A floating robot needs about 15 g low in its tail hull to lie level. One is fitted to each robot, ten a year; a few spares let us trim other hulls in the pool.

It hangs outside a plastic battery tray, whose end wall lies 28.1 mm from the hull's axis. A rib stands out from that wall, 2.4 mm thick, with its near face 7.9 mm to one side of the hull's centre line. An M2.5 × 8 pan screw comes through the rib, 31.3 mm from the axis and 8 mm forward of the tray's back. That back stands square to the hull's axis; the wall and the rib reach 12 mm forward from it.

Room along the axis: 3 mm behind the tray's back and 25 mm forward of it. Across, the part must pass a Ø73 bore round the hull's axis, and should balance about the centre line. The hull is dry but may see condensation. It must not turn on its single screw.

Fifteen grams in this gap calls for a dense metal that taps well and doesn't rust. Brass C360 does all three. A stock flat of 15.875 × 6.35 mm fits as it comes, so the only shaping is a saw cut.

Cut 18 mm long, it weighs 1.81 cm³ × 8.5 = 15.4 g, or about 15.1 g after drilling. The 15.875 mm width reaches equally to both sides of the centre line, with one edge against the rib. The 6.35 mm thickness puts its outer corners 35.4 mm from the axis, inside the bore's 36.5 mm.

The thread is in the middle of the edge that meets the rib: M2.5, 7 mm deep in an 8.5 mm hole. The screw enters 5.6 mm. A broad face lies along the tray's wall, which stops the weight from turning. Tumbling takes off the saw's burrs.

CAD program (CadQuery, mm):

```python
"""Trim weight. 15 g, low in a hull. Lift and level are set by which battery trays carry one.
The origin is the block's middle, 31.3 below the hull's axis and 8 forward of the tray's back.
x points across the hull to the rib, y up to the hull's axis, and z along the hull toward the tray's back."""

import cadquery as cq

TRIM_W, TRIM_T, TRIM_L, TRIM_TAP, TRIM_DRILL = 15.875, 6.35, 18, 7, 8.5  # brass flat, 5/8 x 1/4 inch

weight = (
    cq.Workplane("XY")
    .box(TRIM_W, TRIM_T, TRIM_L)
    .faces(">X").workplane(origin=(0, 0, 0))
    .hole(2.5, TRIM_TAP)
    .faces(">X").workplane(origin=(0, 0, 0))
    .hole(2.05, TRIM_DRILL)
)

result = weight
```
